- Side of a see-through cage that stands on a treadmill's deck and is lifted off daily for washing.
- Datum: the front end of the deck's side plate, on its top edge; y to the rear, z up.
- The wall stands on that edge, which is 7.94 wide. A screw head, 7 across and 4 high, stands on it at y 450 and has to keep the cage from sliding along.
- Cross walls are bonded to it: one ends at y -3 in front, one fills y 17 to 25, and one y 467 to 475.
- Lids lie on top at z 100.
- A draw latch on the outside holds the front lid. Its two M2.5 screws, 6.4 apart, sit at y 212, z 85.
- Load: 100 N from a hand on the lids.
- Water and mild detergent. 60 a year.

Staff must see in from the side, and the cross walls are bonded on, so this is clear acrylic, cut by laser. I choose 8 mm, as wide as the edge that it stands on. That also gives the latch's M2.5 screws a thread right through the sheet, with no nut on the animals' side.

The wall is 478 mm long, from the back of the front panel to the rear wall's outer face, and 100 mm high, so that the lids lie on its top edge.

The one special feature is a notch in the lower edge at y 450. It drops over the screw head with 0.5 mm on each side and 1.5 mm above, so the wall rests on the plate and not on the screw. Its mouth flares to 14 mm over the first 3 mm of height. The cage finds the head when it is set down by eye, and comes free without jamming.

The model, in FreeCAD:

```python
"""Side wall, drawn flat from the brief's datum: x runs to the rear (the brief's y), y up (its z), and z through the sheet."""

import FreeCAD as App
import Part
from FreeCAD import Vector

CAGE_STOP_Y = 450
WALL_T = 8
PANEL_T = 5
CAGE_H = 100
CAGE_FRONT = -8
CAGE_REAR = 475
LEAD_IN = 3
NOTCH_W = 8
NOTCH_H = 5.5
LATCH_Y = 212
LATCH_Z = 74
LATCH_HOLE = (3.2, 11)
LATCH_THREAD = 2.5

SIDE_WALL_FRONT = CAGE_FRONT + PANEL_T
SIDE_WALL_HOLES = [Vector(LATCH_Y + s * LATCH_HOLE[0], LATCH_Z + LATCH_HOLE[1], 0) for s in (-1, 1)]


def side_wall_blank():
    """The notch drops over a screw's head, which keeps the cage from sliding along the deck; its mouth flares, to find the head and to let it go."""
    half = [(NOTCH_W / 2 + LEAD_IN, 0), (NOTCH_W / 2, LEAD_IN), (NOTCH_W / 2, NOTCH_H)]
    points = [Vector(CAGE_STOP_Y + y, z, 0) for y, z in half]
    points += [Vector(CAGE_STOP_Y - y, z, 0) for y, z in half[::-1]]
    notch = Part.Face(Part.makePolygon(points + points[:1])).extrude(Vector(0, 0, WALL_T))
    corners = [
        e for e in notch.Edges
        if abs(e.CenterOfMass.y - NOTCH_H) < 1e-4 and abs(e.CenterOfMass.z - WALL_T / 2) < 1e-4
    ]
    notch = notch.makeFillet(1, corners)
    sheet = Part.makeBox(CAGE_REAR - SIDE_WALL_FRONT, CAGE_H, WALL_T, Vector(SIDE_WALL_FRONT, 0, 0))
    return sheet.cut(notch)


part = side_wall_blank()
for at in SIDE_WALL_HOLES:
    part = part.cut(Part.makeCylinder(LATCH_THREAD / 2, WALL_T, at))

result = part
Part.show(result)
```
